A rail cart takes 36 V current from its wheels through sliding brushes. Design the block that guides one brush.
- The brush is 32 x 24 mm in section and 50 mm long, and presses squarely on the wheel's inner face.
- A spring of 22 mm outside diameter pushes it with 26 N. The spring is 32 mm long behind a new brush and must stay centred.
- The brush may be pushed back 8 mm and wears by 15 mm.
- Its M8 terminal stud points sideways, through a slotted 10 mm cover. The slot is off centre, so the cover must fit one way only.
- Brushes are changed by taking the cover off; the block must then stay in place.
- Behind the block is an earthed steel plate, which can be tapped anywhere.
- Up to 160 A, with dust and vibration. Four a cart, 160 a year.

The brush is live and the plate behind it is earthed, so the block itself is the insulator: phenolic laminate, milled from 86 x 86 x 33 mm.

One pocket, open to the wheel and to the cover, guides the brush with 0.3 mm of play on each side. An 8.4 mm floor separates it from the steel plate. The pocket starts 82 mm from the wheel, which leaves 32 mm for the spring, and the block ends 5 mm short of the wheel. A brush worn by 15 mm still has 30 mm of guide. The pocket's end corners have 5 mm radii, and the 22.6 mm flat between them centres the spring.

Four through holes take the cover's screws. One pair is 58 mm apart and the other 66 mm, so a reversed cover won't fit. Two more screws, sunk 18 mm deep, hold the block when the cover is off.

The part in CadQuery (millimetres):

```python
"""Brush holder. x runs toward the wheel, whose inner face lies at x = 48; the cover lies on z = 0 and the steel plate at z = -33.
HOLDER_X and POCKET_END are measured from the cart's middle."""

import cadquery as cq

BRUSH_W = 24
BRUSH_H = 32
BRUSH_PLAY = 0.3
HOLDER_X = 637
HOLDER_L = 86
HOLDER_H = 86
HOLDER_T = 33
HOLDER_SCREWS = [(x, side * y) for x, y in ((-32, 29), (32, 33)) for side in (-1, 1)]  # uneven, so that the cover fits one way only
FIXING_SCREWS, FIXING_SINK, FIXING_SINK_D = [(0, -30), (0, 30)], 18, 13  # these keep the holder on the steel plate with the cover off
POCKET_END = 603
POCKET_W, POCKET_DEPTH, POCKET_R = BRUSH_H + 2 * BRUSH_PLAY, BRUSH_W + 2 * BRUSH_PLAY, 5  # the corners centre the spring

pocket = (
    cq.Workplane("XY", origin=(POCKET_END - HOLDER_X, 0, -POCKET_DEPTH))
    .box(HOLDER_L + 20, POCKET_W, POCKET_DEPTH, centered=(False, True, False))
    .edges("|Z")
    .fillet(POCKET_R)
)

holder = (
    cq.Workplane("XY")
    .rect(HOLDER_L, HOLDER_H)
    .extrude(-HOLDER_T)
    .cut(pocket)
    .faces(">Z")
    .workplane(origin=(0, 0, 0))
    .pushPoints(HOLDER_SCREWS)
    .hole(2 * 3.3)
    .faces(">Z")
    .workplane(origin=(0, 0, 0))
    .pushPoints(FIXING_SCREWS)
    .cboreHole(2 * 3.3, FIXING_SINK_D, FIXING_SINK)
)

result = holder
```
